A motor's front ball bearing sits in an aluminium shield, with its outer ring against a shoulder there. When the shield warms to 110 °C its seat lets go of the outer ring, which must then neither creep nor shift under 900 N of radial load. Hold it endwise.

The ring is 62 mm outside, and its face is solid down to 52 mm. That face stands 0.2 mm proud of the boss round it, which is 71 mm across. Four M4 threads, 10.5 mm deep, end level with the boss, on a 36 mm radius at 45 degrees.

The shaft's shoulder, 37 mm across, turns in the middle. The winding's resin begins 6 mm behind the ring's face, and the housing's bore is 91 mm. An inward shaft load of 150 N also arrives here. 3,000 a year.

The 0.2 mm step can serve as a spring: a flat plate, screwed down until it dishes, presses on the ring all the time. In 3 mm S355 I estimate about 5 kN, to be tested. With friction of 0.15 on both faces of the ring that holds 1.5 kN, against 900 N. The inward 150 N is small beside it.

That needs most of the step, and a bearing of the normal class may be 0.12 mm narrower than its nominal width. The step is then 0.08 mm, the plate presses with about 2 kN and holds only 0.6 kN, which is too little. So the step must be measured once the bearing is in, and a bearing that stands less than 0.15 mm proud changed for a wider one. At 0.15 mm the plate still holds 1.1 kN.

A flat plate at this volume needs no die, so it is laser cut, then tumbled and zinc plated.

The bore of 55 bears only on the outer ring and stays well clear of the shoulder. The body is 72 across, to cover the boss. Four ears, 11 wide, carry the 4.5 mm screw holes and run into the rim with 3 mm radii. They reach 41.5 mm from the axis, inside the housing's bore. With button heads of 2.2 mm the stack is 5.2 high, which leaves 0.8 mm to the resin.

CAD program (CadQuery, mm):

```python
"""Bearing keeper. Clamps the front bearing's outer ring against its shoulder."""

import math
import cadquery as cq

KEEPER_D, KEEPER_BORE, KEEPER_THICK = 72, 55, 3
KEEPER_SCREW_RADIUS, KEEPER_HOLE, KEEPER_EAR_D = 36, 4.5, 11


def polar(radius, angle):
    return radius * math.cos(math.radians(angle)), radius * math.sin(math.radians(angle))


KEEPER_SCREWS = [polar(KEEPER_SCREW_RADIUS, 45 + 90 * k) for k in range(4)]


def ear_corner(edge):
    c = edge.Center()
    return abs(math.hypot(c.x, c.y) - KEEPER_D / 2) < 0.01 and abs(c.y) > 1


keeper = (
    cq.Workplane("XY")
    .circle(KEEPER_D / 2)
    .extrude(KEEPER_THICK)
    .pushPoints(KEEPER_SCREWS)
    .circle(KEEPER_EAR_D / 2)
    .extrude(KEEPER_THICK)
    .edges("|Z")
    .filter(ear_corner)
    .fillet(3)
    .faces(">Z")
    .workplane(origin=(0, 0, 0))
    .hole(KEEPER_BORE)
    .pushPoints(KEEPER_SCREWS)
    .hole(KEEPER_HOLE)
)

result = keeper
```
